- Spreads the force of a nut over the plastic hub of a quadcopter's propeller.
- Datum: the hub's upper face, 15 mm across, at the bottom of a recess 17.4 mm across.
- A 6 mm stud passes through. It ends 11 mm above the hub's face, and the nut needs 8 mm of it.
- The nut is 13 mm across; its flat face runs from 6.6 to 12.4 mm across.
- Clamping force: about 320 N, so that friction carries 0.35 N·m.
- Turns at up to 7,000 rpm, outdoors.
- Yearly need: 8,000.

The nut alone would press on the hub with 320 N over 87 mm², or 3.7 MPa. A washer that covers the whole hub face brings this down to 320 / 147 = 2.2 MPa, which lessens creep in the plastic and the loss of clamping force that follows.

It is 16 mm across, just over the hub's 15 mm, and stays 0.7 mm clear of the recess's wall. The stud leaves 11 − 8 = 3 mm for the thickness, and I use all of it for stiffness. Above a 1.2 mm rim the edge slopes in to 13 mm, flush with the nut. The bore is 6.2 mm, close enough to keep the washer centred at speed.

Turned from 6061-T6 bar, it needs one chucking and a parting cut.

The part in OpenSCAD (millimetres):

```openscad
// Prop washer.

$fn = 96;

STUD_D = 6;
HUB_D = 15;
WASHER_T = 3;
SPINNER_D = 13;

WASHER_PROFILE = [
    [STUD_D / 2 + 0.1, 0],
    [HUB_D / 2 + 0.5, 0],
    [HUB_D / 2 + 0.5, 1.2],
    [SPINNER_D / 2, WASHER_T],
    [STUD_D / 2 + 0.1, WASHER_T]
];

rotate_extrude()
    polygon(WASHER_PROFILE);
```
